One part carries two battery packs and a box in one housing, and electronics in the other. Datum: the housing's axis and mid-length, x forward, z up.

- Aft cap: face at x = -309, M6 threads at z = ±22. Its recess is 164 mm across as far as x = -297; from there the bore is 180.
- Guide plate: face at x = 280, M6 at z = ±22.
- Packs: 220 x 124 x 100 mm, 5.8 kg each, feet at z = -42; M5 at ±95 and ±40 about x = -173 and 157.
- Boxes: two M4 each, at (22, 22) and (-22, -22) about x = -8, 100 and 200.
- Circuit board: M3 at x = -240, -165 and -90, y = ±48.
- Leak probes: two, stuck under the floor at x = ±260, y = 0. Their 1.5 mm wires come up through the floor at x = -8, y = 0, into the box there.
- Under the packs only: two bearers, 8 mm thick, at y = ±50, with M4 at x = -40. Their posts rise beside the aft end, to x = -289.

When the cap is drawn out, everything hangs on it. Dry air; 12 a year.

A flat plate with bent edges does this at 12 a year without tooling. I use 3 mm 5052, which bends square without cracking, cut by laser with nearly all its holes.

The floor is 124 mm wide, as the packs are. Its long edges are folded down into 19 mm lips, which stiffen it and leave the top flat for packs and boxes. The lips' lower corners lie 87 mm from the axis, 3 mm inside the bore.

They would hit the cap's 82 mm recess radius at the aft end, so the last 26 mm there narrow to 90 mm, and the fore end matches. That also leaves 1 mm to each bearer's post. The ends are folded up 83 mm and take the M6 screws to cap and guide.

The bearers carry the packs' moment, so the sheet ends don't have to. Their two holes lie close to the lips and are drilled after bending, since a fold would distort them.

The part in FreeCAD (millimetres):

```python
"""Tray."""

import math
import FreeCAD as App
import Part
from FreeCAD import Vector

CLEAR = {2.5: 2.9, 3: 3.4, 4: 4.5, 5: 5.5, 6: 6.6, 8: 9}  # ISO 273 clearance holes
TUBE_L = 638
CAP_X = TUBE_L / 2
FLANGE_T = 18
CAP_FLOOR = 28
CAP_FACE = CAP_X + FLANGE_T
TRAY = (CAP_FLOOR - CAP_FACE, 280)
TRAY_T, TRAY_W, TRAY_Z, TRAY_LIP, TRAY_END_W, TRAY_END_TOP, TRAY_SCREW_Z, TRAY_STEP = 3, 124, -42, 19, 90, 38, 22, 26
BEARER_Y = 50
BEARER_TIP_SCREW = -40
PACK_X = (-173, 157)
PACK_SCREW = (95, 40)
BOX_X, BOX_SCREW = {"Computer": -8, "Attitude sensor": 100, "Radio": 200}, 22
BOARD_X = -165
BOARD_SCREW = (75, 48)


def corners(a, b):
    return [(i * a, j * b) for i in (1, -1) for j in (1, -1)]


def angle_section(heel, along, up, foot, upright, thickness):
    """The face of a sheet bent square, inside radius one thickness: the foot runs from the heel along one direction, the upright up the other."""
    def at(a, b):
        return heel + along * a + up * b

    t = thickness
    inner = 2 * t - t * math.sqrt(0.5)
    outer = 2 * t - 2 * t * math.sqrt(0.5)
    return Part.Face(Part.Wire([
        Part.makePolygon([at(2 * t, 0), at(foot, 0), at(foot, t), at(2 * t, t)]).Edges[0],
        Part.LineSegment(at(foot, 0), at(foot, t)).toShape(),
        Part.LineSegment(at(foot, t), at(2 * t, t)).toShape(),
        Part.Arc(at(2 * t, t), at(inner, inner), at(t, 2 * t)).toShape(),
        Part.LineSegment(at(t, 2 * t), at(t, upright)).toShape(),
        Part.LineSegment(at(t, upright), at(0, upright)).toShape(),
        Part.LineSegment(at(0, upright), at(0, 2 * t)).toShape(),
        Part.Arc(at(0, 2 * t), at(outer, outer), at(2 * t, 0)).toShape(),
    ]))


TRAY_FLOOR = TRAY_Z - TRAY_T
PACK_SCREWS = [(middle + x, y) for middle in PACK_X for x, y in corners(*PACK_SCREW)]
BOX_SCREWS = [(side * BOX_SCREW, side * BOX_SCREW) for side in (1, -1)]
BOARD_HOLES = [(column * BOARD_SCREW[0], side * BOARD_SCREW[1]) for column in (1, 0, -1) for side in (1, -1)]
BOARD_SCREWS = [(BOARD_X + x, y) for x, y in BOARD_HOLES]
BEARER_TIPS = [(BEARER_TIP_SCREW, side * BEARER_Y) for side in (1, -1)]
TRAY_HOLES = [*[(spot, CLEAR[4]) for spot in BEARER_TIPS],
              *[(spot, CLEAR[5]) for spot in PACK_SCREWS], *[((middle + x, y), CLEAR[4]) for middle in BOX_X.values() for x, y in BOX_SCREWS], *[(spot, CLEAR[3]) for spot in BOARD_SCREWS],
              ((BOX_X["Computer"], 0), 8)]  # the last for the leak probes' wires

length = TRAY[1] - TRAY[0]
sheets = []
for x, out in zip(TRAY, (1, -1)):
    end = angle_section(Vector(x, -TRAY_END_W / 2, TRAY_FLOOR), Vector(out, 0, 0), Vector(0, 0, 1),
                        length / 2, TRAY_END_TOP - TRAY_FLOOR, TRAY_T)
    sheets.append(end.extrude(Vector(0, TRAY_END_W, 0)))
for side in (1, -1):
    lip = angle_section(Vector(TRAY[0] + TRAY_STEP, side * TRAY_W / 2, TRAY_Z), Vector(0, -side, 0), Vector(0, 0, -1),
                        TRAY_W / 2, TRAY_LIP, TRAY_T)
    sheets.append(lip.extrude(Vector(length - 2 * TRAY_STEP, 0, 0)))
part = sheets[0].multiFuse(sheets[1:]).removeSplitter()

holes = [Part.makeCylinder(d / 2, TRAY_T + 2, Vector(x, y, TRAY_FLOOR - 1)) for (x, y), d in TRAY_HOLES]
holes += [Part.makeCylinder(CLEAR[6] / 2, TRAY_T + 2, Vector(x - out, 0, side * TRAY_SCREW_Z), Vector(out, 0, 0))
          for x, out in zip(TRAY, (1, -1)) for side in (1, -1)]

result = part.cut(holes).removeSplitter()
Part.show(result)
```
